- Job: the finger piece of the on/off slide switch in the back of a toy robot.
- Datum: the top face of the switch body, at the middle of the lever's travel.
- The lever is 2.8 mm square, stands 4.6 mm above the datum and slides 2 mm to each side.
- The robot's back wall lies over the switch, from 3.9 to 5.7 mm above the datum. Its window is 11.6 mm wide along the travel and 7.6 mm high, centred on the lever.
- A fingertip must find the knob and move it from outside. A child must not be able to pull it out through the window.
- It goes onto the lever before the wall is closed over it.
- Indoor use, handled by children.
- 100,000 a year.

The wall itself can keep the knob in, so I give it a flange. The flange is 9.6 mm high behind a 7.6 mm window, which leaves 1 mm of overlap above and below. It is 1.2 mm thick and passes under the wall with room to slide.

The finger block is 5 × 6 mm. With 4 mm of travel it sweeps 9 mm of the 11.6 mm window, so the switch's own stops end the travel and not the wall. The knob is 5 mm high in all. Set 1.9 mm above the switch body, it ends 6.9 mm up, about 1.2 mm proud of the skin. Two grooves 0.4 mm deep give grip.

A 2.74 mm square socket, 2.7 mm deep, presses onto the 2.8 mm lever, so no other fastening is needed.

It is injection moulded in ABS and gated on the flange, where the wall hides the mark. The block has 1.2° of draft.

CAD program (build123d, mm):

```python
"""Switch knob. Stands on the switch's lever; its flange keeps it behind the window.

Z = 0 is the underside of the flange, 1.9 mm above the top face of the switch body; X runs along the travel and Z points out of the window.
"""

import cmath
import math
from build123d import *

DRAFT, RIB_DRAFT, PIN_DRAFT = (math.tan(math.radians(a)) for a in (1.2, 0.7, 0.6))
SWITCH_WINDOW = (11.6, 7.6)
KNOB = (5, 6)
SWITCH_LEVER = (2.8, 4.6)
KNOB_LIFT = 1.9
KNOB_HIGH = 5


def oblong(x0, x1, y0, y1, radius=0):
    return [(x0, y0, radius), (x1, y0, radius), (x1, y1, radius), (x0, y1, radius)]


def around(at, width, height, radius=0):
    return oblong(at[0] - width / 2, at[0] + width / 2, at[1] - height / 2, at[1] + height / 2, radius)


def outline(corners, inset=0.0, step=0.0, z=0.0, lean=0.0):
    """A closed wire through corners (x, y, radius, share), moved in by inset and by each edge's share of step, on a plane at z that rises by lean along Y."""
    corners = [(*c, *(0, 1)[len(c) - 2:]) for c in corners]
    spots = [complex(c[0], c[1] * math.hypot(1, lean)) for c in corners]
    ways = [(b - a) / abs(b - a) for a, b in zip(spots, spots[1:] + spots[:1])]
    hand = math.copysign(1, sum((a.conjugate() * b).imag for a, b in zip(spots, spots[1:] + spots[:1])))
    plane = Plane((0, 0, z), x_dir=(1, 0, 0), z_dir=(0, -lean, 1))
    place = lambda p: plane.from_local_coords((p.real, p.imag))
    runs = []
    for k, corner in enumerate(corners):
        u, v, before, after = ways[k - 1], ways[k], inset + step * corners[k - 1][3], inset + step * corner[3]
        bend = cmath.phase(v / u)
        tip = spots[k] + hand * (before * v - after * u) / math.sin(bend) if abs(bend) > 1e-6 else spots[k] + hand * 1j * u * after
        radius = corner[2] and max(corner[2] - max(before, after) * hand * math.copysign(1, bend), 0.4)
        cut = radius * math.tan(abs(bend) / 2)
        middle = tip + (v - u) / abs(v - u) * radius * (1 / math.cos(bend / 2) - 1) if radius else tip
        runs.append([place(p) for p in (tip - u * cut, middle, tip + v * cut)])
    edges = []
    for run, following, corner in zip(runs, runs[1:] + runs[:1], corners):
        edges += [Edge.make_three_point_arc(*run)] if corner[2] else []
        edges.append(Edge.make_line(run[2], following[0]))
    return Wire(edges)


def ruled(wires):
    """A solid through outlines of the same corners, with flat faces wherever their edges allow."""
    faces = [Face(wires[0]), Face(wires[-1])]
    for low, high in zip(wires, wires[1:]):
        for a, b in zip(low.edges(), high.edges()):
            p, q, r, s = a @ 0, a @ 1, b @ 1, b @ 0
            flat = a.geom_type == GeomType.LINE and abs((q - p).cross(s - p).normalized().dot(r - p)) < 1e-7
            faces.append(Face(Wire.make_polygon([p, q, r, s])) if flat else Face.make_surface_from_curves(a, b))
    return Solid(Shell(faces))


def prism(corners, z0, z1, inset=0.0, draft=DRAFT):
    """An outline drawn from z0 to z1, where it is narrower by its draft."""
    if not draft:
        return Solid.extrude(Face(outline(corners, inset, z=z0)), (0, 0, z1 - z0))
    return ruled([outline(corners, inset, z=z0), outline(corners, inset + draft * abs(z1 - z0), z=z1)])


with BuildPart() as knob:
    add(prism(around((0, 0), KNOB[0], SWITCH_WINDOW[1] + 2), 0, 1.2, draft=0))
    add(prism(around((0, 0), *KNOB, 0.5), 1.2, KNOB_HIGH))
    add([prism(around((x, 0), 0.7, KNOB[1] + 1), KNOB_HIGH - 0.4, KNOB_HIGH + 1, draft=-0.2) for x in (-0.9, 0.9)], mode=Mode.SUBTRACT)
    add(prism(around((0, 0), SWITCH_LEVER[0] - 0.06, SWITCH_LEVER[0] - 0.06), -1, SWITCH_LEVER[1] - KNOB_LIFT, draft=0), mode=Mode.SUBTRACT)

result = knob.part
```
